- Hand lever on the rear wall of a wheelchair drive. A quarter turn pulls a rod outward, which frees two parking brakes; it must then stay put by itself.
- Rod: M4 eye bolt square to the wall, eye 8 mm across and 6.2 wide, on a 4 × 20 mm cross pin.
- Datum: the outer face of a hard 14 mm washer round the rod. The wall lies 0.5 behind it.
- Pin axis: 5 mm out with the brakes on, 7.5 mm out when freed, never beyond 8.
- Rod pull: up to 290 N. Hand force: about 40 N.
- Brakes on: the lever lies up against the wall, and fingers must get behind its tip.
- Outdoors, wet hands.
- 600 a year.

A cam, a fork and a curved blade in one small piece suit investment casting in A356. Only the pin hole needs finishing, reamed to 3.98 mm so that the pin stays tight.

The cam has two flats, 5 and 7.5 mm from the pin, which give the 2.5 mm of pull. The 3.5 mm radius between them reaches 7.77 mm, so the lever passes a high point and settles on the second flat, 0.27 mm lower, under the rod's own pull. The high point leaves 0.23 mm to the rod's limit of 8 mm, and a casting of this size can stray by some 0.15 mm. A 3 mm radius would reach 7.92 mm and leave only 0.08 mm, so some levers would jam before they pass it. At the worst angle the contact lies about 4 mm off the pin. With friction that is some 1.5 N m, or about 35 N at the tip of a 42 mm blade.

The fork is 6.6 mm wide for the eye. A step in it meets the rod at a quarter turn and stops the lever there. The blade is 20 mm wide and 5 mm thick along its flat part, and its tip bends out to leave 9 mm for fingers.

The part in CadQuery (millimetres):

```python
"""Release lever, with the brakes on. The pin's axis is z, the washer's outer face lies at y = 5, and the blade points up along -x."""

import cadquery as cq

RELEASE_REST = 5
RELEASE_LIFT = 2.5
RELEASE_BACK = 7
RELEASE_L = 42
RELEASE_WASHER = (4.3, 14, 0.5)
CAM_H = 20
FORK_GAP = 6.6
TIGHT = 0.02  # dowel pins are pressed into holes reamed so much under size

RELEASE_NOSE = RELEASE_REST + RELEASE_LIFT
RELEASE_WALL = RELEASE_REST + RELEASE_WASHER[2]  # the shell's face, on which the raised lever lies
# a third number rounds that corner
RELEASE_OUTLINE = [(RELEASE_NOSE, RELEASE_REST, 3.5), (RELEASE_NOSE, -RELEASE_BACK, 1), (-7, -RELEASE_BACK, 6), (-20, 0.5, 12), (-28, 0.5, 8), (-RELEASE_L, -8), (-RELEASE_L, -3.5),
                   (-28, RELEASE_WALL, 6), (-18, RELEASE_WALL), (-12, RELEASE_REST)]


def blade(points, height, length):
    """A lever from its outline, with a round tip."""
    lever = cq.Workplane("XY").polyline([p[:2] for p in points]).close().extrude(height / 2, both=True)
    for x, y, size in (p for p in points if len(p) == 3):
        lever = lever.edges(cq.selectors.NearestToPointSelector((x, y, 0))).fillet(size)
    tip = (
        cq.Workplane("XY")
        .box(length + 10, 40, height, centered=(False, True, True))
        .translate((-length, 0, 0))
        .edges("|Y and <X")
        .fillet(height / 2 - 1)
    )
    return lever.intersect(tip)


fork = (
    cq.Workplane("XY")
    .polyline([(-5, -4.5), (4.5, -4.5), (4.5, -2), (RELEASE_NOSE + 1, -2), (RELEASE_NOSE + 1, RELEASE_WALL), (-5, RELEASE_WALL)])  # its step meets the rod at a quarter turn
    .close()
    .extrude(FORK_GAP / 2, both=True)
)
pin = cq.Workplane("XY").circle((4 - TIGHT) / 2).extrude(CAM_H / 2, both=True)

result = blade(RELEASE_OUTLINE, CAM_H, RELEASE_L - 0.1).cut(fork).cut(pin)
```
